- Holds one end of a joint's fixed pin down on an aluminium plate. 3,600 a year.
- Datum: the joint's middle on the pin's axis, which lies in the plate's face.
- The pin end carries a 4 mm bush from 8 to 14 mm out, half sunk in a groove of the plate. The washers inside 8 mm must not be touched.
- Two M2.5 screws come through the plate 12 mm out, 4.5 mm to each side of the pin, and stand 3.3 mm above the face. They are drawn to 0.35 N m, about 700 N each.
- A fork swings overhead. The free height is 4.5 mm up to 4 mm either side of the pin, falling to 2 mm at 8.5 mm.
- On one plate the pin's axis lies 39.5 mm from the centre of a boss of 50 mm radius, which nothing may overhang.
- Working load: about 60 N, either way along the plate's normal.

Screw tension, not the 60 N working load, sets the material. Each screw pulls 700 N at 4.5 mm from the pin, so the bridge over the bush bends with 3,150 N mm. Its thinnest section, 2.2 mm high and partly cut away at the edges, has about 4.5 mm³ of section modulus, hence 700 MPa. Soft stainless would yield, so I use 420, quenched and tempered.

The clamp is milled from flat bar, 17 × 7 mm, with its top 4.2 mm above the plate. Both ends slope away at 30° under the fork. The underside stays 0.2 mm off the plate, so all the force goes into the bush. The 4 mm bed is reamed while the holding stock still closes it into a full hole.

It starts 8.5 mm out, 0.5 mm clear of the washers. Corners cut by 2.5 mm keep it inside the boss. The bed's far end opens to 5 mm.

The model, in FreeCAD:

```python
"""Outer clamp. The origin lies on the pin's axis, 12 mm out from the joint's middle; y points on outward, z away from the plate."""

import FreeCAD as App
import Part
from FreeCAD import Vector

Y = Vector(0, 1, 0)
Z = Vector(0, 0, 1)
BOTH = (-1, 1)
BUSH_D = 4
CLAMP_W, CLAMP_L, CLAMP_H, CLAMP_NOSE, CLAMP_BEVEL, CLAMP_GAP = 7, 17, 4.2, 2.5, 1, 0.2
CLAMP_RAMP = (4.5, 30)  # both ends of an outer clamp slope away under the fork: length, angle
CLAMP_MOUTH = (5, 1.5)  # diameter, depth
CLAMP_SCREWS = [(s * 4.5, 0) for s in BOTH]


def outer_clamp_plan():
    x, y = CLAMP_L / 2, CLAMP_W / 2
    points = [
        Vector(-x, -y, 0),
        Vector(x, -y, 0),
        Vector(x, y - CLAMP_NOSE, 0),
        Vector(x - CLAMP_NOSE, y, 0),
        Vector(-x + CLAMP_NOSE, y, 0),
        Vector(-x, y - CLAMP_NOSE, 0),
    ]
    return Part.Face(Part.makePolygon(points + points[:1]))


clamp = outer_clamp_plan().translated(Z * CLAMP_GAP).extrude(Z * (CLAMP_H - CLAMP_GAP))
top_edges = [e for e in clamp.Edges if e.CenterOfMass.z > CLAMP_H - 0.001]
clamp = clamp.makeChamfer(CLAMP_BEVEL, top_edges)

for s in BOTH:
    ramp = Part.makeBox(2 * CLAMP_L, 2 * CLAMP_W, CLAMP_H, Vector(-CLAMP_L, -CLAMP_W, 0))
    ramp = ramp.rotated(Vector(0, 0, 0), Y, s * CLAMP_RAMP[1])
    ramp = ramp.translated(Vector(s * (CLAMP_L / 2 - CLAMP_RAMP[0]), 0, CLAMP_H))
    clamp = clamp.cut(ramp)

clamp = clamp.cut(Part.makeCylinder(BUSH_D / 2, CLAMP_W, Vector(0, -CLAMP_W / 2, 0), Y))
clamp = clamp.cut(Part.makeCylinder(CLAMP_MOUTH[0] / 2, CLAMP_MOUTH[1], Vector(0, CLAMP_W / 2, 0), -Y))
for x, y in CLAMP_SCREWS:
    clamp = clamp.cut(Part.makeCylinder(2.5 / 2, 2 * CLAMP_H, Vector(x, y, -CLAMP_H / 2)))

result = clamp.removeSplitter()
Part.show(result)
```
